Please raise a roof lidar so that it sees backward over the equipment behind it. Four equal posts stand at the corners of a 110 mm square, between the roof and the lidar's 6 mm base plate.

The lidar looks out 53 above that plate. It must see at least 10 degrees downward over a beacon, whose far top edge is 450 back and 92 above the roof, and over an antenna, whose edge is 635 back and 60 up. The mast may stand 300 above the roof at most, including the 95 mm lidar.

M8 × 20 screws hold each post on its axis, from below through 6 mm of steel and from above through the plate. A person may lean on the lidar with 200 N. Outdoors. 400 posts a year.

Height comes first. The antenna asks for the lidar's eye at 60 + 635 × tan 10° = 172 mm, so the posts must be at least 113 long. I make them 137. The eye is then 196 mm up and sees about 12 degrees down over both obstacles, and the mast's top is at 238.

A post of this kind can be cut from stock. A 40 × 40 slotted profile in 6063-T6 is stiff for its weight, does not rust, and already has a 6.8 mm core hole, the right size to tap M8. Sawing and tapping are the only work, with no welding and no tooling.

Each end is tapped 20 mm deep; the screws use 14 of that. Leaning on the lidar pulls about 220 N on a screw, far below what such a thread holds. The broad square end keeps the post upright on the roof.

The part in build123d (millimetres):

```python
"""Mast post."""

from build123d import *

MAST_POST = 40
MAST_H = 137


def outline(corners, mode=Mode.ADD):
    """A polygon in the open sketch; a corner (x, y, r) is rounded."""
    face = Face(Wire.make_polygon([c[:2] for c in corners]))
    for x, y, r in (c for c in corners if len(c) == 3):
        face = face.fillet_2d(r, [face.vertices().sort_by_distance((x, y, 0))[0]])
    add(face, mode=mode)


def holes(points, d):
    with Locations(*points):
        Circle(d / 2, mode=Mode.SUBTRACT)


def drill(plane, points, d, depth):
    """Holes into the open part, down from a plane."""
    with BuildSketch(plane) as sketch:
        with Locations(*points):
            Circle(d / 2)
    extrude(sketch.sketch, amount=-depth, mode=Mode.SUBTRACT)


def level(w):
    return Plane.XY.offset(w)


def mast_section():
    """A 40 x 40 slotted profile: one side's corners, turned four times."""
    h = MAST_POST / 2
    one = [(h, 2 - h), (h, -4), (h - 4, -4), (h - 4, -9), (h - 7, -9), (8, -4), (8, 4), (h - 7, 9), (h - 4, 9), (h - 4, 4), (h, 4), (h, h - 2)]
    return [p for turn in (1, 1j, -1, -1j) for p in (((complex(*q) * turn).real, (complex(*q) * turn).imag) for q in one)]


MAST_CORE, MAST_THREAD = 6.8, 20

with BuildPart() as part:
    with BuildSketch():
        outline(mast_section())
        holes([(0, 0)], MAST_CORE)
    extrude(amount=MAST_H)
    for z in (MAST_THREAD, MAST_H):
        drill(level(z), [(0, 0)], 8, MAST_THREAD)

result = part.part
```
